- A plate that takes a waxed-down sample from a hot plate to a wet saw and back.
- On top: a glass plate, 100 x 100 x 2 mm, fixed with wax, so the face must be flat and free of anything that stands up.
- Underneath, in the saw: a 92 mm square platform. Datum: its centre. Two 4 mm dowels stand 4 mm high at radius 40, opposite each other, each toward the middle of a side. Two M4 thumb screws come up 4 mm at radius 46, each 45 degrees round from a dowel.
- The user lifts it, turns it by 90 degrees and refits it. Cuts must then be square within 0.1 degree.
- Load: 2 kg and a 50 N side push.
- Heat to melt the wax, then cold water.
- 50 a year.

Heat must reach the wax quickly and evenly, which points to aluminium. I mill it from 6061 plate, 92 mm square like the platform, with 10 mm corner radii.

The quarter turn is built into the hole pattern. Four dowel holes at radius 40 and four M4 threads at radius 46, each set 90 degrees apart, let the plate go on in any of four positions. The dowel holes are 4.03 mm. With 0.03 mm of play at 40 mm radius, two seatings differ by at most 0.03 / 40 rad = 0.04 degree, which leaves room for errors in the holes' places.

Dowels and screws both come up 4 mm, so at 5 mm thickness they end 1 mm below the glass. The threads are in the plate itself, and nothing loose lies on the hot plate.

CAD program (CadQuery, mm):

```python
"""Carrier. Lifts off for the hot plate, where the glass and the work are waxed to it. Its holes repeat each quarter turn, which sets the cross cuts square within 0.04 degree, apart from errors in the holes' places."""

import cadquery as cq

PIN_D = 4  # the platform's dowels
PLATFORM_W = 92
PLATFORM_R = 10
CARRIER_T = 5
CARRIER_PIN_R = 40
CARRIER_PIN_PLAY = 0.03
CARRIER_SCREW_R = 46

carrier = (
    cq.Workplane("XY")
    .rect(PLATFORM_W, PLATFORM_W)
    .extrude(CARRIER_T)
    .edges("|Z")
    .fillet(PLATFORM_R)
)
carrier = (
    cq.Workplane(obj=carrier.val())
    .polarArray(CARRIER_PIN_R, 0, 360, 4)
    .circle((PIN_D + CARRIER_PIN_PLAY) / 2)
    .cutThruAll()
) if False else carrier.cut(
    cq.Workplane("XY")
    .polarArray(CARRIER_PIN_R, 0, 360, 4)
    .circle((PIN_D + CARRIER_PIN_PLAY) / 2)
    .extrude(CARRIER_T)
).cut(
    cq.Workplane("XY")
    .polarArray(CARRIER_SCREW_R, 45, 360, 4)
    .circle(4 / 2)
    .extrude(CARRIER_T)
)

result = carrier
```
